The drive shaft of a mud-going track passes through a 5 mm side plate, with greased gears behind the plate and mud in front. This part carries the shaft's ball bearing, 12 × 28 × 8 mm, and a shaft seal, 15 × 30 × 7 mm, on the mud side, and centres both on the plate's 28 mm bore. The plate has three 4.5 mm holes on a 38 mm circle around that bore, reached from the gear side. No water may get between part and plate. A disc 40 mm across turns with the shaft 18.7 mm in front of the plate, and the belt passes 41 mm from the shaft's axis. The bearing's radial load reaches about 400 N. Make 20 a year.

Bearing, seal and centring must share one axis, so this is a lathe job in 6061 aluminium, then drilled on the mill and anodised.

A 27.95 mm pilot, 2.5 mm long, enters the plate's bore. A 24 mm throat through it leaves a 2 mm ledge for the bearing's outer ring. The 28 mm seat steps up to 30 mm for the seal, 0.5 mm beyond the bearing. At 400 / (28 × 8) = 1.8 MPa the seat is lightly loaded.

The flange is 54 mm across and 13 mm thick. Its face has a groove 1.55 mm deep for an O-ring of 2 mm cord, squeezed by 22%. The ring's 45 mm bore lies outside the screws, so water can't reach their holes. The three M4 threads are blind, 8 mm deep, and end short of the wider seal seat.

A 36 mm nose around the seal brings the length to 18 mm from the plate, which leaves 0.7 mm to the turning disc. Little mud gets through so narrow a gap.

CAD program (FreeCAD, mm):

```python
"""Bearing holder."""

import math

import FreeCAD as App
import Part
from FreeCAD import Vector

SLIP = 0.05  # comes off a pilot or a running shaft
LEAD = 0.4  # lead-in chamfer


def polar(r, angle, x=0, y=0):
    return x + r * math.cos(math.radians(angle)), y + r * math.sin(math.radians(angle))


def circle_of(r, count, start=0, x=0, y=0):
    return [polar(r, start + 360 * k / count, x, y) for k in range(count)]


BEARING_D = 28
BEARING_W = 8
SEAL_D = 30
HOLDER_D, HOLDER_T, HOLDER_NOSE_D, HOLDER_L, HOLDER_LEDGE, HOLDER_THROAT, HOLDER_PILOT_L = 54, 13, 36, 18, 2, 24, 2.5
HOLDER_HOLES, HOLDER_TAP_L = circle_of(19, 3, 90), 8
GROOVE_W = 2.7
GROOVE_DEEP = 1.55
HOLDER_RING = 45


def turned(*profile):
    """Half a section of (diameter, z), to revolve about z."""
    points = [Vector(d / 2, 0, z) for d, z in profile]
    return Part.Face(Part.makePolygon(points + points[:1]))


def ring_groove(bore, z, way):
    """The points that a face groove for an O-ring adds to a section, from the inside out."""
    return [(bore, z), (bore, z + way * GROOVE_DEEP), (bore + 2 * GROOVE_W, z + way * GROOVE_DEEP), (bore + 2 * GROOVE_W, z)]


SEAL_AT = HOLDER_LEDGE + BEARING_W + 0.5
HOLDER_BORE = [(SEAL_D + 2 * LEAD, HOLDER_L), (SEAL_D, HOLDER_L - LEAD), (SEAL_D, SEAL_AT), (BEARING_D + 2 * LEAD, SEAL_AT), (BEARING_D, SEAL_AT - LEAD), (BEARING_D, HOLDER_LEDGE), (HOLDER_THROAT, HOLDER_LEDGE)]
HOLDER_BODY = [(HOLDER_D, 0), (HOLDER_D, HOLDER_T - 1), (HOLDER_D - 2, HOLDER_T), (HOLDER_NOSE_D, HOLDER_T), (HOLDER_NOSE_D, HOLDER_L - LEAD), (HOLDER_NOSE_D - 2 * LEAD, HOLDER_L)]
HOLDER_PILOT = [(BEARING_D - SLIP - 2 * LEAD, -HOLDER_PILOT_L), (BEARING_D - SLIP, LEAD - HOLDER_PILOT_L), (BEARING_D - SLIP, 0)]


def bearing_seat(back, groove):
    section = turned(*HOLDER_PILOT, *groove, *HOLDER_BODY, *HOLDER_BORE, *back)
    holder = section.revolve(Vector(0, 0, 0), Vector(0, 0, 1), 360)
    for x, y in HOLDER_HOLES:
        holder = holder.cut(Part.makeCylinder(4 / 2, HOLDER_TAP_L, Vector(x, y, 0)))  # tapped M4
    return holder


def make_bearing_holder():
    return bearing_seat([(HOLDER_THROAT, -HOLDER_PILOT_L)], ring_groove(HOLDER_RING, 0, 1))


result = make_bearing_holder()
Part.show(result)
```
